Each end of two small air cylinders, 15.5 mm apart, is closed by one of these, 20,000 a year in all. Depths count from the housing's end face, which none of these may pass: a 12 H8 seat goes down to 3.2 mm, an M11 × 0.5 thread follows to 7.25 mm, and the piston's nose comes up to 7.04 mm. On the axis it must accept either an M5 air fitting or an M5 stop bolt, which pushes outward with up to 110 N. Round the stop bolt a washer's rubber lip seals on the outer face, between diameters of 5.5 and 6.1 mm. The air is at up to 0.7 MPa, and the closure has to come out again for service.

Fitting and stop bolt use the same M5 thread, so one part serves all four places, turned from 6061-T6 bar and anodised.

The head is 11.95 mm across and 3.1 mm long. It lands on the step at 3.2 mm and sits 0.1 mm below the end face. Its groove, 10.5 mm in diameter and 1.5 wide, takes a 10 × 1 O-ring in 0.75 mm of depth, a squeeze of about a quarter. Sealing at the head keeps the threads out of the seal's way.

Behind a 1.1 mm relief come 2.2 mm of M11 thread. The stop's push shears it at about 110 / (π × 11 × 1.1) = 2.9 MPa. The whole length of 6.4 mm leaves 0.54 mm to the piston.

A hexagon would stand out of the end face, so two 1.4 mm holes, 7.8 mm apart, take a pin spanner. They begin 3.2 mm from the axis, outside the washer's sealing lip, and the M5 countersink ends inside it.

The part in OpenSCAD (millimetres):

```openscad
// End plug. Its outer face is z = 0. Its M5 thread is the air port at one end of the body and takes a stop bolt at the other.

$fn = 96;
eps = 0.01;

DRILL_POINT = 140;
EDGE = 0.3;  // broken edges and lead-ins
MOUTH = 0.2;  // chamfer at the mouth of the M5 thread
PLUG_THREAD = 11;
PORT_THREAD = 5;  // M5 x 0.8 air ports and stop bolts
PLUG_D = 11.95;
PLUG_L = 6.4;
PLUG_HEAD_L = 3.1;
PLUG_GROOVE_D = 10.5;
PLUG_GROOVE_W = 1.5;
PLUG_GROOVE_AT = 1.65;
PLUG_NECK_D = 10.2;
PLUG_NECK_W = 1.1;
SPANNER_D = 1.4;
SPANNER_SPACING = 7.8;
SPANNER_DEPTH = 1.3;

function point_length(d) = d / 2 / tan(DRILL_POINT / 2);

// The room of a blind hole, from z = 0 down.
module drilled_hole(d, depth) {
    rotate_extrude()
        polygon([[0, eps], [d / 2, eps], [d / 2, -depth], [0, -depth - point_length(d)]]);
}

// A through hole with a 90 degree chamfer at its mouth, from z = 0 down.
module port() {
    translate([0, 0, -PLUG_L - eps])
        cylinder(d = PORT_THREAD, h = PLUG_L + 2 * eps);
    translate([0, 0, -MOUTH - eps])
        cylinder(r1 = PORT_THREAD / 2 - eps, r2 = PORT_THREAD / 2 + MOUTH + eps, h = MOUTH + 2 * eps);
}

module blank() {
    r = PLUG_D / 2;
    groove = PLUG_GROOVE_D / 2;
    neck = PLUG_NECK_D / 2;
    thread = PLUG_THREAD / 2;
    near = PLUG_GROOVE_AT - PLUG_GROOVE_W / 2;
    far = PLUG_GROOVE_AT + PLUG_GROOVE_W / 2;
    rotate_extrude()
        polygon([
            [0, 0], [r - EDGE, 0], [r, -EDGE],
            [r, -near], [groove, -near], [groove, -far], [r, -far],
            [r, -PLUG_HEAD_L], [neck, -PLUG_HEAD_L],
            [neck, -PLUG_HEAD_L - PLUG_NECK_W], [thread, -PLUG_HEAD_L - PLUG_NECK_W],
            [thread, EDGE - PLUG_L], [thread - EDGE, -PLUG_L], [0, -PLUG_L]
        ]);
}

difference() {
    blank();
    port();
    for (side = [-1, 1])
        translate([side * SPANNER_SPACING / 2, 0, 0])
            drilled_hole(SPANNER_D, SPANNER_DEPTH);
}
```
